- Upper shell of a drone's battery pack, which pupils push in blind from the tail.
- Datum: x = 0 mid-plane; the pack's nose is at y -8 and its tail at y 61; z up. All in mm.
- Tray below: seam z 44, 32 wide, nose corners cut back 1.2 x 3.6. A lip 0.8 high stands on the inner half of its 1 mm wall. The pack is never opened again.
- Two lithium cells: 28 wide, y 3.5 to 59.5, top z 49.6. They may swell by 1.5. Their tabs, 2.4 wide at x ±7, run forward to the board.
- Board: 29 x 14 x 1, upright at y 0, up to z 50.4, with both upper corners cut off by 1.8 x 1.8. The cells must not press on its pins.
- Sockets in the nose, centred on the seam: 13 x 5 at x 0; 3.3 wide and 8.9 high at x 11.2.
- Charging lamp under (5.5, -1.1), to be seen from above.
- Drone's ribs overhead at z 52.5.
- 10,000 a year.

A lithium pack in pupils' hands calls for a shell that doesn't feed a fire: PC-ABS of grade V0, injection moulded, with 1 mm walls.

The roof's top lies at z 52.2, 0.3 mm under the drone's ribs, and its inside at z 51.2. That gives the cells 1.6 mm to swell. The roof slopes down to z 49.8 at the nose and to z 49 at the sides, so that a crooked push finds its way in.

Inside, pairs of ribs hold the upright board in 1.1 mm slots. A bulkhead behind it keeps the cells off its pins, with 3.2 mm gaps for their tabs.

Both socket openings are notches that widen toward the seam, so the mould needs no slide for them. A 1.5 mm hole shows the lamp and vents the pack. A rebate along the seam takes the tray's lip, and an ultrasonic weld closes the joint.

The part in CadQuery (millimetres):

```python
"""Battery lid."""

import math
import cadquery as cq

DRAFT, SHUT_DRAFT = 1, 3  # the second for edges past which the mould's halves slide shut
COVE = 0.5
USB = (8.94, 3.26, 7.35)  # USB-C receptacle
BATTERY_HALF, BATTERY_FRONT, BATTERY_REAR, BATTERY_SEAM, BATTERY_TOP, BATTERY_WALL = 16, -8, 61, 44, 52.2, 1
WELD_STEP = 0.8
PACK_LEAD, PACK_LEAD_L, PACK_EAVE, PACK_BROW = 1.2, 3.6, 49, 49.8  # lead-in at the nose's sides; heights at which the roof's slopes begin
BULKHEAD_Y = 2.2  # it keeps the cells off the board's pins
PACK_BOARD, PACK_BOARD_Y = (29, 14, 1), -0.5
PACK_USB_X, PACK_LAMP, PACK_LAMP_D = 11.2, (5.5, PACK_BOARD_Y - 0.6), 1.5
CELL_TAB_X = 7
CELL_TAB_W = 2.4
PLUG = (13, 5, 5.5)  # blade connector: width, height, depth

# a point on each slope of the roof, a level direction along it, and its outward normal
PACK_SLOPES = [
    ((BATTERY_HALF - 0.1, 0, PACK_EAVE), (0, 1, 0), (BATTERY_TOP - PACK_EAVE, 0, 2.6)),
    ((0.1 - BATTERY_HALF, 0, PACK_EAVE), (0, 1, 0), (PACK_EAVE - BATTERY_TOP, 0, 2.6)),
    ((0, BATTERY_FRONT, PACK_BROW), (1, 0, 0), (0, PACK_BROW - BATTERY_TOP, 6)),
]


def pad(x0, x1, y0, y1, z0, z1, draft=DRAFT):
    """A rectangle at z0, drawn to z1 with draft."""
    return (
        cq.Workplane("XY", origin=((x0 + x1) / 2, (y0 + y1) / 2, z0))
        .rect(x1 - x0, y1 - y0)
        .extrude(z1 - z0, taper=draft)
    )


def pack_plan(by, z):
    """The pack's outline at height z, moved inward by a wall."""
    half = [
        (BATTERY_HALF - PACK_LEAD, BATTERY_FRONT),
        (BATTERY_HALF, BATTERY_FRONT + PACK_LEAD_L),
        (BATTERY_HALF, BATTERY_REAR),
    ]
    plan = (
        cq.Workplane("XY", origin=(0, 0, z))
        .polyline(half + [(-x, y) for x, y in reversed(half)])
        .close()
    )
    return plan.offset2D(-by) if by else plan


def pack_upper(foot, head, z, by):
    """The pack from z up to its roof, its sides sunk by foot at z and by head at the top, its roof by a wall."""
    high = BATTERY_TOP - by - z
    body = pack_plan(foot, z).extrude(high, taper=math.degrees(math.atan((head - foot) / high)))
    for point, along, normal in PACK_SLOPES:
        body = body.cut(
            cq.Workplane(cq.Plane(point, along, normal))
            .workplane(offset=-by)
            .rect(200, 200)
            .extrude(20)
        )
    return body


def pack_body(by):
    """The pack above the seam with its eaves, sunk by a wall."""
    return pack_upper(by, by + 0.12, BATTERY_SEAM, by)


def pack_room():
    """The room in the lid, with its corners rounded; it runs on past the seam."""
    by = BATTERY_WALL + COVE
    core = pack_upper(by - 0.02, by + 0.12, BATTERY_SEAM - 1.5, by)
    return core.shell(COVE).union(core)


def pack_ribs(root, tip):
    """The slots for the board, and the bulkhead with its gaps for the cells' tabs."""
    gap = CELL_TAB_W / 2 + 0.4
    edge = PACK_BOARD[0] / 2 - 0.8
    front, rear = PACK_BOARD_Y - 1.1, PACK_BOARD_Y + PACK_BOARD[2] + 0.1
    return (
        pad(edge, BATTERY_HALF, front - 0.05, front + 1.05, root, tip, 0.5)
        .union(pad(edge, BATTERY_HALF, rear - 0.05, rear + 1.05, root, tip, 0.5))
        .union(pad(CELL_TAB_X + gap, BATTERY_HALF, BULKHEAD_Y, BULKHEAD_Y + 1.1, root, tip, 0.5))
        .union(pad(edge, BATTERY_HALF, PACK_BOARD_Y + PACK_BOARD[2] + 0.5, BULKHEAD_Y + 0.5, root, tip, 0.5))
        .mirror("YZ", union=True)
        .union(pad(gap - CELL_TAB_X, CELL_TAB_X - gap, BULKHEAD_Y, BULKHEAD_Y + 1.1, root, tip, 0.5))
        .intersect(pack_body(BATTERY_WALL / 2))
    )


def weld_step():
    """The lid's rebate: a shear joint for the ultrasonic weld, drawn as it is when welded."""
    return pack_plan(BATTERY_WALL / 2, BATTERY_SEAM).extrude(WELD_STEP, taper=DRAFT)


def pack_openings():
    """The notches of both sockets, which widen toward the seam."""
    notches = cq.Workplane("XZ", origin=(0, BATTERY_FRONT - 1, 0))
    for x, half, high in (
        (0, PLUG[0] / 2 + 0.1, PLUG[1] / 2 + 0.15),
        (PACK_USB_X, USB[1] / 2 + 0.1, USB[0] / 2 + 0.2),
    ):
        foot = half + high * math.tan(math.radians(SHUT_DRAFT))
        notches = notches.polyline([
            (x - foot, BATTERY_SEAM),
            (x + foot, BATTERY_SEAM),
            (x + half, BATTERY_SEAM + high),
            (x - half, BATTERY_SEAM + high),
        ]).close()
    return notches.extrude(-2.5)


def make_battery_lid():
    # window of the charging lamp, and vent
    lamp = (
        cq.Workplane("XY", origin=(*PACK_LAMP, PACK_BROW))
        .circle(PACK_LAMP_D / 2)
        .extrude(BATTERY_TOP - PACK_BROW)
    )
    return (
        pack_body(0)
        .cut(pack_room())
        .cut(weld_step())
        .union(pack_ribs(BATTERY_TOP - BATTERY_WALL, BATTERY_SEAM + WELD_STEP + 0.2))
        .cut(lamp)
        .cut(pack_openings())
    )


result = make_battery_lid()
```
